Rear case half of a small motor contactor. Datum, mm: x back from the product's front, y across from its middle, z up from mid-height.

- Rail: 35 mm hat rail, edges 1 thick, front face x 53.5; hand push to 40 N.
- Panel: M4 screws at y ±17.5, z ±25.
- A bowed steel strip, x 50.7 to 56.7, presses on the rail's top edge. Its ends snap into 1.6 side holes at x 55, z 20.9; coupling pins use these and z −19.6.
- Housing barbs: y 17.4 and −8.7, top and bottom, 2.6 wide, z ±20.3 to ±21.2, holding face x 16.
- Coil former: y −5.5 to 14.5, z ±11.7, back x 51.8. Its core's rubber pad, reaching y 21.1, must be squeezed.
- Armature: x 34.3 to 45.3, edges z ±18.2; rests at y −18.7, slides 3.2 toward +y.
- Width 45.5 at most.
- Flame-retardant, 55 °C air; 1,000,000 a year.

The base has to be rail foot, magnet frame and case in one. At a million a year that is an injection moulding with slides, in PA6-GF30 V0 for stiff hooks and flame resistance.

The slots in the upper hooks run up to z 19.4. The base can therefore drop about 1.5 mm on the rail while the lower lips, which reach z −16.5, swing behind it. Stops at z 18.9 end the push there, short of the slots' ends and before the strip is bent further.

Floor ribs stand 0.1 mm off the coil former. A ramped shoulder at y −5.45 pushes it onto its rubber pad. Four stepped ribs guide the armature's edges with 0.15 mm of play, and two more stop its return.

Four tongues, 1 mm thick, flex 0.6 mm over the barbs. At 11 mm from the root the strain is 1.5 x 1 x 0.6 / 11² = 0.7%. The flanges, about 7 mm thick, are cored from behind to keep the walls even.

The model, in build123d:

```python
"""Base."""

from math import radians, tan
from build123d import *

WIDTH, HEIGHT, DEPTH = 45, 58, 57
SIDE, TOP = WIDTH / 2, HEIGHT / 2
DRAFT, WALL, CORNER, EDGE_R, PLAY = 0.5, 1.2, 0.6, 0.3, 0.2
RUNNING = 0.3
PITCH = 8.7
MAIN_Y = (2 * PITCH, PITCH, 0)
AUX_Y = -PITCH
POLE_Y = (*MAIN_Y, AUX_Y)
FIN_Y = tuple(y - PITCH / 2 for y in POLE_Y)
JOINT_X = 27
SHELF_X = 12.5
LEDGE_Z = 20.3
SILL_T = 1
BARB_X = (16, 18.6)
BARB_W = 2.6
LATCH_Y = (2 * PITCH, AUX_Y)
BASE_X, BASE_Z, FLANGE_X, RELIEF_X, PAD_Y = 31.2, 22.1, 49.7, 56.5, 12.5
FIX_Y, FIX_Z, FIX_D, SMALL_D = 17.5, 25, 4.5, 3  # M4 panel screws on 35 x 50
SCOOP_R, SCOOP_X, SCOOP_RAMP, FLANGE_LEAN = 4.4, 33.5, 25, 0.4
CROSS_X, CROSS_Z, CROSS_D, CROSS_MOUTH = 55, (20.9, -19.6), 1.6, 2.4
RAIL_X, RAIL_Z, RAIL_SLOT = 53.5, 17.6, 1.2  # foot for the 35 x 7.5 hat rail of IEC 60715
HOOK_X, HOOK_Y, HOOK_Z, SLOT_Z, SLOT_R, LIP_Z, LIP_Y, KEEL_W = 55.2, 18.5, 16.3, 18.5, 0.9, 16.5, 16, 2.6
INNER_X, INNER_Y, INNER_Z, CEILING_Z, CORING = 51.8, 21, 20.5, 21.1, (7.4, 5.2)
TONGUE_X, TONGUE_W, TONGUE_T = SHELF_X + SILL_T + PLAY, 5.4, 1
RIB_X, GUIDE_Y, GUIDE_W = 32, (-13.3, -0.5), 1.4
STACK = 11
YOKE = 5
CORE_Z = 18.2
CORE_BACK = 19.5
ARMATURE_BACK = -18.7
BOBBIN_Y = (-5.5, CORE_BACK - YOKE)
CHEEK_X = 12
CHEEK_Z = 11.7
MAGNET_X = INNER_X - CHEEK_X
STACK_X = (MAGNET_X - STACK / 2, MAGNET_X + STACK / 2)
CUSHION = 8
LEAF_X = (50.7, 56.7)
LEAF_ANGLE = 14
LEAF_Z = 16.8
LEAF_FLAT = 1.5
REST_Y = 14
RAIL_STOP_Z = 18.9
NEST_Z = 14.8
REST_Z = LEAF_Z + (REST_Y - LEAF_FLAT) * tan(radians(LEAF_ANGLE))


def about(middle, size):
    return middle - size / 2, middle + size / 2


def boss(x, y, z, draft=DRAFT, radius=0, mode=Mode.ADD):
    """Extrudes the rectangle y by z from x[0] to x[1], narrowing by the draft."""
    with BuildSketch(Plane((x[0], sum(y) / 2, sum(z) / 2), x_dir=(0, 1, 0), z_dir=(x[1] - x[0], 0, 0))) as outline:
        Rectangle(abs(y[1] - y[0]), abs(z[1] - z[0]))
        if radius:
            fillet(outline.vertices(), radius)
    extrude(outline.sketch, abs(x[1] - x[0]), taper=draft, mode=mode)


def pocket(x, y, z, draft=DRAFT, radius=0):
    boss(x, y, z, draft, radius, Mode.SUBTRACT)


def profile(*corners):
    """A face through corners (u, v), rounded where one is given as (u, v, radius)."""
    with BuildSketch() as outline:
        Polygon(*[c[:2] for c in corners], align=None)
        for u, v, radius in (c for c in corners if len(c) == 3):
            fillet(outline.vertices().sort_by_distance((u, v, 0))[0], radius)
    return outline.sketch


with BuildPart() as base:
    # Upper half of the box and its flange
    with BuildSketch(Plane.XZ):
        add(profile((BASE_X, 0), (RAIL_X, 0), (RAIL_X, CEILING_Z), (DEPTH, CEILING_Z), (DEPTH, TOP),
                    (FLANGE_X + FLANGE_LEAN, TOP), (FLANGE_X, BASE_Z), (BASE_X, BASE_Z)))
    extrude(amount=SIDE, both=True)
    fillet(base.edges().group_by(Axis.Z)[-1].sort_by(Axis.X)[:3], 0.9)
    pocket((BASE_X, INNER_X), (-INNER_Y, INNER_Y), (-INNER_Z, INNER_Z))
    # Scoops for the heads of the panel screws, with the wall carried round them
    for y in (-FIX_Y, FIX_Y):
        boss((INNER_X, BASE_X), about(y, 8), (FIX_Z - SCOOP_R - WALL, CEILING_Z))
    with BuildPart(mode=Mode.SUBTRACT):
        with BuildSketch(Plane.YZ.offset(SCOOP_X)):
            with Locations((-FIX_Y, FIX_Z), (FIX_Y, FIX_Z)):
                Circle(SCOOP_R)
        extrude(amount=FLANGE_X - SCOOP_X)
        split(bisect_by=Plane((SCOOP_X, 0, BASE_Z)).rotated((0, SCOOP_RAMP, 0)))
    # The flange is relieved and cored from behind
    pocket((DEPTH, RELIEF_X), (-PAD_Y, PAD_Y), (0, TOP), 0)
    pocket((RELIEF_X, INNER_X), about(0, 2 * (PAD_Y - 0.3)), about(FIX_Z, CORING[1]), radius=CORNER)
    for y in (-FIX_Y, FIX_Y):
        pocket((DEPTH, INNER_X + 0.5), about(y, CORING[0]), about(FIX_Z, CORING[1]), radius=CORNER)
    # Lip over the housing, and the two latch tongues
    boss((BASE_X, JOINT_X), (FIN_Y[-1], SIDE), (INNER_Z, BASE_Z), 0)
    shoulders = base.edges().filter_by(Axis.X).group_by(Axis.Z).group(BASE_Z).sort_by(Axis.Y)
    fillet([shoulders.first, shoulders.last], EDGE_R)
    for y in LATCH_Y:
        with BuildSketch(Plane.XZ.offset(-y)):
            add(profile((JOINT_X, INNER_Z), (JOINT_X, INNER_Z + TONGUE_T), (TONGUE_X, INNER_Z + TONGUE_T), (TONGUE_X, INNER_Z + 0.1)))
        extrude(amount=TONGUE_W / 2, both=True)
        pocket((BARB_X[0], BARB_X[1] + PLAY), about(y, BARB_W + PLAY), (LEDGE_Z, BASE_Z), 0)
    # Floor ribs locate the bobbin; a ramp on one pushes the magnet onto its cushion, which the rim leads in
    boss((INNER_X, INNER_X - 2.8), (-INNER_Y, INNER_Y), (CHEEK_Z + 0.1, CHEEK_Z + 1.1))
    seat = BOBBIN_Y[0] + 0.05
    extrude(profile((INNER_X, seat), (INNER_X - 1.4, seat), (INNER_X - 2.7, seat - 0.8), (INNER_X - 2.7, seat - 1.6), (INNER_X, seat - 1.6)),
            CHEEK_Z + 0.5, dir=(0, 0, 1))
    extrude(profile((BASE_X, INNER_Y + 0.5), (BASE_X, INNER_Y - 0.1), (BASE_X + 2.5, INNER_Y - 0.1)),
            CUSHION / 2 + 1, dir=(0, 0, 1), mode=Mode.SUBTRACT)
    # The armature falls back onto a rib, and its outer leg slides on two stepped ones; all have lead-ins
    lean = (INNER_X - STACK_X[1]) * tan(radians(DRAFT))
    boss((INNER_X, RIB_X), (-INNER_Y - 0.5, ARMATURE_BACK + lean), about(CHEEK_Z + 0.6, 1.6))
    extrude(profile((RIB_X, ARMATURE_BACK - 1.5), (STACK_X[0] + 1, ARMATURE_BACK), (RIB_X, ARMATURE_BACK)), CORE_Z, dir=(0, 0, 1), mode=Mode.SUBTRACT)
    for y in GUIDE_Y:
        boss((INNER_X, RIB_X), about(y, GUIDE_W), (CORE_Z - 2.5, CEILING_Z))
    with BuildSketch(Plane.XZ):
        way_x, way_z = STACK_X[1] + RUNNING / 2, CORE_Z + RUNNING / 2
        add(profile((RIB_X, CORE_Z - 3), (way_x, CORE_Z - 3), (way_x, way_z), (STACK_X[0], way_z + 0.1), (RIB_X, way_z + 1)))
    extrude(amount=-ARMATURE_BACK, both=True, mode=Mode.SUBTRACT)
    mirror(about=Plane.XY)
    # Rail foot: hooks above, lips and a keel below
    for side in (-1, 1):
        boss((RAIL_X, DEPTH), (side * HOOK_Y, side * SIDE), (HOOK_Z, CEILING_Z), 0)
        with BuildSketch(Plane.XZ.offset(side * LIP_Y)):
            add(profile((RAIL_X, -CEILING_Z), (DEPTH, -CEILING_Z), (DEPTH, -LIP_Z - 1.3), (DEPTH - 1.3, -LIP_Z),
                        (HOOK_X, -LIP_Z), (RAIL_X + RAIL_SLOT, -RAIL_Z), (RAIL_X, -RAIL_Z)))
        extrude(amount=side * (SIDE - LIP_Y))
    boss((INNER_X, RELIEF_X), about(0, KEEL_W), (-TOP + 1, -RAIL_Z))
    # Nest of the rail spring; two rests preload it and end the push onto the rail
    nest_x = LEAF_X[0] - PLAY
    boss((INNER_X, nest_x - WALL), about(0, 2 * (REST_Y + WALL)), (CHEEK_Z + 0.5, INNER_Z), 0)
    boss((INNER_X, nest_x - WALL), (-INNER_Y, INNER_Y), (REST_Z - WALL, INNER_Z), 0)
    pocket((RAIL_X, nest_x), (-REST_Y, REST_Y), (NEST_Z, CEILING_Z), 0)
    pocket((RAIL_X, nest_x), (-HOOK_Y, HOOK_Y), (REST_Z, CEILING_Z), 0)
    for side in (-1, 1):
        boss((RAIL_X, RAIL_X + RAIL_SLOT), (side * REST_Y, side * HOOK_Y), (RAIL_STOP_Z, REST_Z), 0)
    slot_x = RAIL_X + RAIL_SLOT - SLOT_R
    with BuildSketch(*[Plane.XZ.offset(side * (SIDE + HOOK_Y) / 2) for side in (-1, 1)]):
        add(profile((slot_x - SLOT_R, SLOT_Z), (RAIL_X, HOOK_Z - 0.5), (HOOK_X, HOOK_Z - 0.5), (HOOK_X, HOOK_Z), (slot_x + SLOT_R, SLOT_Z)))
        with Locations((slot_x, SLOT_Z)):
            Circle(SLOT_R)
    extrude(amount=(SIDE - HOOK_Y) / 2, both=True, mode=Mode.SUBTRACT)
    # Fixing holes, and countersunk cross holes for coupling pins
    with BuildSketch(Plane.YZ.offset(FLANGE_X)):
        with GridLocations(2 * FIX_Y, 2 * FIX_Z, 2, 2):
            Circle(FIX_D / 2)
        with Locations((0, FIX_Z), *GridLocations(2 * PITCH, 2 * FIX_Z, 2, 2).local_locations):
            Circle(SMALL_D / 2)
    extrude(amount=RAIL_X - FLANGE_X, mode=Mode.SUBTRACT)
    with Locations(*[Plane((CROSS_X, side * SIDE, z), z_dir=(0, side, 0)) for side in (-1, 1) for z in CROSS_Z]):
        CounterSinkHole(CROSS_D / 2, CROSS_MOUTH / 2, SIDE - HOOK_Y, 60)

result = base.part
```
